The middle finger of a prosthetic hand drives the ring finger through this link, and both levers must turn alike through 82 degrees. The ring knuckle lies 8.5 mm behind the middle one and 5 mm nearer the palm, and both levers carry their bars at 10.5 mm radius and the same angle. The bars' end faces look at each other across a gap of 2.1 mm. On each face stands a brass bush, 2.95 mm in diameter and 1.5 mm long, under a screw head 4.5 mm across and 0.6 mm high; the two heads therefore point in opposite directions. A stalled servo pulls the link with up to 110 N. One goes into each hand, 50 a year, used dry.

Equal levers turn alike only if the link is as long as the distance between the knuckles, so its eyes stand √(8.5² + 5²) = 9.86 mm apart.

The gap sets the thickness. The middle is 1.9 mm thick and 4.4 mm wide, with 0.1 mm free on each side. At the eyes I cut it to 1.3 mm, from opposite faces, since each screw head comes from the other side. The steps stand 2.5 mm from the eye's axis and clear the head's 2.25 mm radius.

Eyes of 6 mm round 3.0 mm holes leave 3 x 1.3 = 3.9 mm², so 110 N makes 28 MPa. At the steps, 0.15 mm off the line of pull, bending brings it to about 33. Sintered nylon breaks at about 45, enough for a stall. The eyes are printed 0.02 mm small and drilled to size. That leaves 0.01 mm a side, too little to shift a hole, so their spacing stays as printed. With the hand closed the link pulls 6.2 mm from the knuckle, and 0.1 mm of error in the spacing turns the ring lever by 0.9 degrees, which a grip can bear.

CAD program (FreeCAD, mm):

```python
"""Ring coupler."""

import math
import FreeCAD as App
import Part
from FreeCAD import Vector

STOCK = 0.02  # left in a printed pivot hole for the drill that sizes it
KNUCKLES = [(108, -3, 33), (99.5, 14, 38), (87, 31, 43)]
COUPLER_T, COUPLER_W, COUPLER_EYE, COUPLER_EYE_T = 1.9, 4.4, 6, 1.3
EYE_BORE = 3
Y = Vector(0, 1, 0)

STAGGERS = [(b[0] - a[0], b[2] - a[2]) for a, b in zip(KNUCKLES, KNUCKLES[1:])]
length = math.hypot(*STAGGERS[0])

# Side profile: a bar running into a round eye at each end
r, w = COUPLER_EYE / 2, COUPLER_W / 2
neck = math.sqrt(r**2 - w**2)  # from an eye's centre to where the bar meets it
y0 = -COUPLER_T / 2
a = Vector(neck, y0, w)
b = Vector(neck, y0, -w)
c = Vector(length - neck, y0, -w)
d = Vector(length - neck, y0, w)
outline = Part.Wire([
    Part.Arc(a, Vector(-r, y0, 0), b).toShape(),
    Part.LineSegment(b, c).toShape(),
    Part.Arc(c, Vector(length + r, y0, 0), d).toShape(),
    Part.LineSegment(d, a).toShape(),
])
link = Part.Face(outline).extrude(Y * COUPLER_T)

for x, side in ((0, 1), (length, -1)):
    link = link.cut(Part.makeCylinder((EYE_BORE - STOCK) / 2, 2 * COUPLER_T, Vector(x, -COUPLER_T, 0), Y))
    x0 = min(x - 4 * side, x + 2.5 * side)
    low, high = sorted((side * (COUPLER_EYE_T - COUPLER_T / 2), side * COUPLER_T))
    link = link.cut(Part.makeBox(6.5, high - low, 8, Vector(x0, low, -4)))  # room for the screw's head

result = link.removeSplitter()
Part.show(result)
```
